- Joins a robot's hollow roll spindle to its reducer, and holds one end of the cable liner that runs back through the reducer and its motor.
- Distances run forward from the reducer's output face.
- Reducer output: 75.84 across, eight M5 threads on a 57 circle, hollow.
- Spindle: aluminium tube, 99.4 outside. Its bore is 93 from −2 to 12, then 88.9; the screws are reached through that bore.
- Liner: thin steel tube, 20.64 outside and 18.84 inside, ending at 32. Leads bend over its end as the wrist turns, and plugs up to 16 across are drawn through.
- Torque: 63 N m rated, 126 peak, reversing.
- 40 a year.

This is a round part with three fits on one axis, so it is turned from 6061 bar. A 2 mm recess of 76 centres it on the reducer. The 92.96 rim fits the spindle's bore and stops on its step.

The web under the screw heads is 12 thick. The hub is 32.8 across, which leaves almost 8 between it and the M5 heads for a driver.

The rim is bonded in, but I don't want reversing torque to depend on adhesive alone. Four radial holes take 5 mm spring pins driven in through the spindle's wall. At the peak each carries 126 / (4 × 0.0465) = 680 N. They sit between the screws, so no hole cuts another.

The liner is bonded in a 20.8 seat 32 long and stops on a shoulder. Beyond it the throat is 18, narrower than the liner, and then flares. Leads bend over that flare and never touch the tube's sharp end, and a 16 mm plug still passes.

The model, in build123d:

```python
"""Spindle disc. z runs forward from the seat of the reducer's case; the output face, from which the brief measures, is at z = 26."""

import math
from typing import NamedTuple
from build123d import *

STOCK = 3  # machining stock on castings
LEAD = 0.5  # lead-in on turned edges and seats
SLIP = 0.04  # play of a pilot or of a bonded seat, off the male diameter
WIDE_SLIP = 0.16
PITCH = {2.5: 0.45, 3: 0.5, 4: 0.7, 5: 0.8, 6: 1, 8: 1.25, 10: 1.5, 12: 1.75, 16: 2, 20: 1.5, 23: 1, 24: 1.5}  # M20 to M24 are fine threads
CLEARANCE = {2.5: 2.9, 3: 3.4, 4: 4.5, 5: 5.5, 6: 6.6, 8: 9, 10: 11, 12: 13.5, 16: 18}
HEAD = {2.5: (4.5, 2), 3: (5.5, 2.5), 4: (7, 3), 5: (8.5, 4), 6: (10, 5), 8: (13, 6), 10: (16, 8), 12: (18, 10), 16: (24, 14)}  # ISO 4762: head, key
BEARINGS = {"698": (8, 19, 6), "608": (8, 22, 7), "6900": (10, 22, 6), "6204": (20, 47, 14), "6205": (25, 52, 15), "6806": (30, 42, 7)}
WAVE_WASHERS = {"6900": (17.8, 21.6, 0.3, 1.2), "6806": (35, 41.6, 0.5, 2), "6205": (43.5, 51.6, 0.6, 2.4)}  # for each bearing: bore, outside, strip, working height; free, they are 2.1, 4 and 4.8 high
WASHERS = {5: (5.3, 10, 1), 6: (6.4, 12, 1.6), 8: (8.4, 16, 1.6)}  # ISO 7089
X, Y, Z = Vector(1, 0, 0), Vector(0, 1, 0), Vector(0, 0, 1)
FLIP = Rot(180, 0, 0)


def seat(origin, z, x=X):
    """A place whose z axis stands on a face."""
    return Plane(origin, x_dir=x, z_dir=z).location


def up(z):
    return Pos(0, 0, z)


def circle(pcd, count, start=0, at=Location()):
    """Places on a bolt circle."""
    turns = [math.radians(start + 360 * k / count) for k in range(count)]
    return tuple(at * Pos(pcd / 2 * math.cos(a), pcd / 2 * math.sin(a)) for a in turns)


def sketch(points, plane=Plane.XY):
    """A face from corners (u, v) or (u, v, radius)."""
    face = Face(Wire.make_polygon([(p[0], p[1], 0) for p in points]))
    for u, v, radius in (p for p in points if len(p) == 3):
        face = face.fillet_2d(radius, [min(face.vertices(), key=lambda c: math.hypot(c.X - u, c.Y - v))])
    return plane * (face if face.normal_at().Z > 0 else -face)


def half_section(profile):
    return sketch(profile, Plane.XZ)


def spun(profile, at=Location()):
    """The solid of a profile (radius, z) about z."""
    return at * Solid.revolve(half_section(profile), 360, Axis.Z)


def steps(*rows):
    """A stepped outline from rows (diameter, from z, to z)."""
    return [(d / 2, z) for d, z0, z1 in rows for z in (z0, z1)]


def broken(profile, size=LEAD):
    """The profile with a lead-in on each square outside corner."""
    n = len(profile)
    sense = sum(profile[k - 1][0] * profile[k][1] - profile[k][0] * profile[k - 1][1] for k in range(n))
    out = []
    for k, (r, z) in enumerate(profile):
        a, b = Vector(profile[k - 1]) - Vector(r, z), Vector(profile[(k + 1) % n]) - Vector(r, z)
        if r > 0 and abs(a.dot(b)) < 1e-6 and b.cross(a).Z * sense > 0 and min(a.length, b.length) >= 1.9 * size:
            out += [(r + v.X * size / v.length, z + v.Y * size / v.length) for v in (a, b)]
        else:
            out.append((r, z))
    return out


class Drilling(NamedTuple):
    """Equal holes, each along -z of its place. kind: clear, blind, ream, blind ream, tap or blind tap."""
    spots: tuple
    d: float
    depth: float
    kind: str = "clear"

    def at(self, place):
        return self._replace(spots=tuple(place * s for s in self.spots))

    @property
    def drill_d(self):
        return round(self.d - PITCH[self.d] + 0.001, 2 if self.d < 3 else 1) if "tap" in self.kind else self.d

    @property
    def drill_depth(self):
        return self.depth + (2 * PITCH[self.d] if self.kind == "blind tap" else 0)

    def cutters(self):
        r, core, end = self.d / 2, self.drill_d / 2, -self.drill_depth
        floor = [(0, -self.depth)]
        if self.kind == "blind tap":
            floor = [(core, -self.depth), (core, end), (0, end - 0.6 * core)]
        elif "blind" in self.kind:
            floor = [(0, end - 0.6 * r)]
        over = 0 if "blind" in self.kind else 0.3
        tool = spun([(0, 0.3), (r, 0.3), (r, -self.depth - over), *[(u, v - over) for u, v in floor]])
        return [s * tool for s in self.spots]


class Pocket(NamedTuple):
    """A round face or seat, milled down to its place. cored: the hole that is there; island: a spigot that stays."""
    place: Location
    d: float
    deep: float
    cored: float = 0
    lead: float = 0
    island: float = 0

    def at(self, place):
        return self._replace(place=place * self.place)

    def cutters(self):
        r, inner, top = self.d / 2, self.island / 2, self.deep + 0.5
        wall = [(r, self.deep - self.lead), (r + self.lead + 0.5, top)] if self.lead else [(r, top)]
        return [spun([(inner, 0), (r, 0), *wall, (inner, top)], self.place)]


class Bolts(NamedTuple):
    """Socket screws: their heads bear at the spots, and the thread begins a grip further down."""
    spots: tuple
    m: float
    length: float
    grip: float
    washer: float = 0  # its thickness, which is part of the grip

    def at(self, place):
        return self._replace(spots=tuple(place * s for s in self.spots))

    def clear(self, skip=0, depth=None):
        skip += self.washer
        return Drilling(tuple(s * up(-skip) for s in self.spots), CLEARANCE[self.m], depth or self.grip - skip)

    def tapped(self, through=None):
        spots = tuple(s * up(-self.grip) for s in self.spots)
        if through:
            return Drilling(spots, self.m, through, "tap")
        return Drilling(spots, self.m, math.ceil(self.length - self.grip + 1.5 * PITCH[self.m]), "blind tap")

    def sunk(self, deep):
        d = WASHERS[self.m][1] if self.washer else HEAD[self.m][0]
        return [Pocket(s * up(-self.washer), d + (1 if self.m < 8 else 2), deep) for s in self.spots]


def machine(*features):
    """Cuts seats, faces and holes from the piece that is being built."""
    for feature in features:
        add(feature.cutters(), mode=Mode.SUBTRACT)


def make_turned(profile, *features):
    """A round piece from its half section, with its flats and holes."""
    with BuildPart() as piece:
        revolve(half_section(profile), Axis.Z)
        machine(*features)
    return piece.part


SEAL_W = 7
SEAL_BOSS = (28, 9)  # on the small motor's face: diameter, height
PLUG_APART = 42
PLUG_PAD = 6
GUIDE_H = 14  # the liner's guide lies under the brake screws of the hollow motor
COVER_WALL, COVER_FLANGE = 4, 8
PLATE_T = 20
STATOR_SEAT, STATOR_RELIEF = 96, 0.3  # the deepest seat, and how much wider the bore is beyond it, where retaining compound fills the gap


class Motor(NamedTuple):
    name: str
    size: float  # across the housing
    stator: tuple  # outside, bore, stack length, end turns
    rotor_bore: float
    front: str  # bearings
    rear: str
    nose: tuple  # shaft end: diameter, length
    spigot: float
    mount: tuple  # bolt circle, screws, thread
    ties: tuple  # bolt circle, thread, length
    brake: tuple  # diameter, length, screw thread, screw length
    torque: float  # rated, N m
    seal: float = 0  # outside of its shaft seal; the hollow motor's reducer has one of its own
    bore: float = 0

    @property
    def framed(self):
        """The large motors have a square front plate, a drawn housing and a cover."""
        return self.size > 100

    @property
    def lip(self):
        return 4 if self.framed else 2

    @property
    def flange_t(self):
        return PLATE_T if self.framed else 8 if self.bore else 6

    @property
    def shield_t(self):
        return 16 if self.framed else 9

    @property
    def encoder_l(self):
        return 20 if self.framed else 12

    @property
    def room_z(self):
        return -self.flange_t - self.lip

    @property
    def spring_z(self):
        """The rear bearing locates the shaft. The front one slides in its bore, and a wave washer between these two faces preloads both."""
        face = self.room_z + BEARINGS[self.front][2]
        return face, face + WAVE_WASHERS[self.front][3]

    @property
    def front_z(self):
        return SEAL_BOSS[1] if self.seal and not self.framed else self.lip

    @property
    def seal_z(self):
        """The seal's closed back; its lip faces the grease."""
        return self.front_z - 1 - SEAL_W

    @property
    def stack_z(self):
        top = self.room_z - self.stator[3] - 2
        return top, top - self.stator[2]

    @property
    def shield_z(self):
        return self.stack_z[1] - self.stator[3] - 3 - self.lip

    @property
    def seat_z(self):
        return min(self.shield_z + STATOR_SEAT, self.stack_z[0])

    @property
    def relief(self):
        """The bore between a long stator's seat and its shoulder: diameter, from z, to z."""
        return (self.stator[0] + STATOR_RELIEF, self.seat_z, self.stack_z[0]) if self.seat_z < self.stack_z[0] else None

    @property
    def brake_z(self):
        return self.shield_z - self.shield_t

    @property
    def encoder_z(self):
        return self.brake_z - self.brake[1]

    @property
    def end_z(self):
        return self.encoder_z - self.encoder_l - (COVER_WALL + 2) * self.framed

    @property
    def tail(self):
        return BEARINGS[self.rear][0] - 1

    @property
    def corners(self):
        return self.mount[0] / 2 - HEAD[self.mount[2]][0] / 2 - 1

    @property
    def mount_spots(self):
        return circle(self.mount[0], self.mount[1], 180 / self.mount[1], FLIP * up(self.flange_t))

    @property
    def tie_bolts(self):
        pcd, m, length = self.ties
        head = self.brake_z - COVER_FLANGE * self.framed
        return Bolts(circle(pcd, 4, 45, FLIP * up(-head)), m, length, (-self.flange_t if self.framed else self.shield_z) - head)

    @property
    def brake_bolts(self):
        d, length, m, screw = self.brake
        over = 2 + GUIDE_H * bool(self.bore)
        return Bolts(circle(d - HEAD[m][0] - 1, 3, 60, FLIP * up(over - self.encoder_z)), m, screw, length + over)

    @property
    def mount_bolts(self):
        return Bolts(self.mount_spots, self.mount[2], 40 if self.framed else self.flange_t + 8, self.flange_t)

    @property
    def encoder_d(self):
        return min(self.brake[0] - 2 * HEAD[self.brake[2]][0] - 3, 60)

    @property
    def lead_spot(self):
        """The flat on a wrist motor that takes the socket for phases, earth and brake."""
        return seat((self.stator[0] / 2 + 5, 0, self.shield_z + 6), X, Z)

    @property
    def encoder_socket(self):
        return seat((self.encoder_d / 2 + 4.5, 0, self.encoder_z - 7), Y)

    @property
    def plug_spots(self):
        return tuple(seat((self.brake[0] / 2 + 10 + PLUG_PAD, side * PLUG_APART / 2, self.end_z + 22), X, Z) for side in (1, -1))


HOLLOW = Motor("Hollow", 84, (70, 48, 18, 7), 36, "6806", "6806", (29, 24), 50, (92, 6, 4), (77, 3, 16), (68, 24, 3, 45), 1.25, bore=22)


class Reducer(NamedTuple):
    name: str
    flange: tuple  # diameter, thickness
    back: tuple  # pilot behind the seat: diameter, length
    front: tuple  # case before the flange: diameter, end
    output: tuple  # diameter, face
    case_screws: tuple  # bolt circle, count, thread, length
    output_screws: tuple  # bolt circle, count, thread, length, grip
    ratio: float
    motor: Motor = None
    bore: float = 0

    @property
    def case_bolts(self):
        pcd, count, m, length = self.case_screws
        return Bolts(circle(pcd, count, 180 / count, up(self.flange[1])), m, length, self.flange[1])

    @property
    def output_bolts(self):
        pcd, count, m, length, grip = self.output_screws
        return Bolts(circle(pcd, count, 180 / count, up(self.output[1] + grip)), m, length, grip)

    @property
    def slip(self):
        return WIDE_SLIP if self.back[0] > 100 else 2 * SLIP

    @property
    def motor_place(self):
        return up(-self.back[1])

    @property
    def motor_bolts(self):
        return self.motor.mount_bolts.at(self.motor_place)

    @property
    def sleeve(self):
        """Diameter of the input shaft."""
        return 128 if self.bore > 50 else 44 if self.flange[0] > 200 else 38 if self.bore > 20 else 32 if self.bore else 14

    def housing_seat(self, cored, face, deep=0):
        """The face and the pilot bore that take this reducer's case."""
        deep = deep or min(self.back[1] + 2, SEAT_LAND)
        return [Pocket(Location(), face, STOCK, cored), Pocket(up(-deep), self.back[0], deep, cored, 1)]

    def link_seat(self, face, cored=0):
        """The face and the recess that take this reducer's output."""
        return [Pocket(FLIP * up(OUTPUT_PILOT - self.output[1]), face, STOCK, cored), Pocket(FLIP * up(-self.output[1]), self.output[0], OUTPUT_PILOT, cored, 1)]


OUTPUT_PILOT, SEAT_LAND = 4, 44  # the cores relieve a bore behind its land
ROLL_GEAR = Reducer("Roll reducer", (144, 10), (107, 26), (107, 15), (76, 26), (133, 8, 5, 30), (57, 8, 5, 20, 12), 80, HOLLOW, HOLLOW.bore)
SPINDLE_BEARING = (100, 116, 8)
SPINDLE_MOUTH = 93
SPINDLE_END = (ROLL_GEAR.output[1] - 2, ROLL_GEAR.output[1] + ROLL_GEAR.output_screws[4])
SPINDLE_PIN_D, SPINDLE_PIN_L = 5, 20  # the disc slips in and is turned until spring pins enter the holes
SPINDLE_PINS = tuple(Rot(0, 0, 90 * k) * seat((SPINDLE_BEARING[0] / 2 - 0.3, 0, SPINDLE_END[1] - 6), X, Z) for k in range(4))
LINER_SEAT = 20.8
LINER_LIP = 18  # the mouths at both ends are narrower than the liner, so that no lead lies on its edge; the wrist motors' plugs pass them
LINER_TOP = SPINDLE_END[1] + 20  # against a shoulder in the disc's hub; its far end runs in the guide
SPINDLE_DISC_PROFILE = broken([*steps((SPINDLE_MOUTH - SLIP, *SPINDLE_END), (LINER_SEAT + 12, SPINDLE_END[1], LINER_TOP + 10)), (LINER_LIP / 2 + 4, LINER_TOP + 10), (LINER_LIP / 2 + 1, LINER_TOP + 6),
                               *steps((LINER_LIP, LINER_TOP + 2, LINER_TOP), (LINER_SEAT, LINER_TOP, ROLL_GEAR.output[1]), (ROLL_GEAR.output[0], ROLL_GEAR.output[1], SPINDLE_END[0]))])
SPINDLE_DISC_HOLES = [ROLL_GEAR.output_bolts.clear(), Drilling(SPINDLE_PINS, SPINDLE_PIN_D, SPINDLE_PIN_L + 2, "blind")]
CABLE_CLAMP_H = 26


def way_on(body, place, *points):
    return [(body, (place * Pos(p)).position) for p in points]


def through(body, clamp, height=CABLE_CLAMP_H, sense=-1):
    return way_on(body, clamp * up(height), (-16 * sense, 0, 0), (16 * sense, 0, 0))


result = make_turned(SPINDLE_DISC_PROFILE, *SPINDLE_DISC_HOLES)
```
